Please design the spacer that stops a bolted tube from collapsing. The tube is a chassis cross member, 25 mm high with 2 mm walls, with a 14.3 mm hole through its top and bottom walls. An M8 bolt passes down through it and clamps an upper frame onto the chassis with 15 kN.

Above, the bolt load arrives through another steel sleeve, 14 mm across. Below sits a 24 mm washer. Both outer faces of the tube must end up flat, and the spacer must stay in place when the bolt is out. The joint sees vibration, rain and mud. Four per machine, 400 a year.

Two-millimetre walls would dish under 15 kN and the bolt would go slack, so the force needs a solid path from face to face. A round sleeve, 14 mm outside and 25 mm long, fills the tube's height exactly. Its 9 mm bore clears the M8 bolt. That leaves 90 mm2 of steel: 15 kN / 90 mm2 = 166 MPa, under the yield of S235, which also welds to the tube.

Both ends have a 1.5 mm outer chamfer. It makes a groove for the weld, which is then dressed flush with the wall. The weld matters for strength too, since the bare end face inside the chamfer is only a 1 mm wide ring. Once filled, the full face bears again, and the sleeve can't drop out when the frame is lifted off. It is turned and parted off from bar.

The model, in CadQuery:

```python
"""Bearer sleeve."""

import cadquery as cq

CLEAR = {3: 3.4, 4: 4.5, 5: 5.5, 6: 6.6, 8: 9, 10: 11, 12: 13.5}  # ISO 273
BEARER_Z = 275
FRAME_Z = 300


def crush_sleeve(length):
    return (
        cq.Workplane("XY")
        .circle(14 / 2)
        .extrude(length)
        .faces("<Z or >Z")
        .edges()
        .chamfer(1.5)  # weld chamfers
        .cut(cq.Workplane("XY").circle(CLEAR[8] / 2).extrude(length))
    )


result = crush_sleeve(FRAME_Z - BEARER_Z)
```
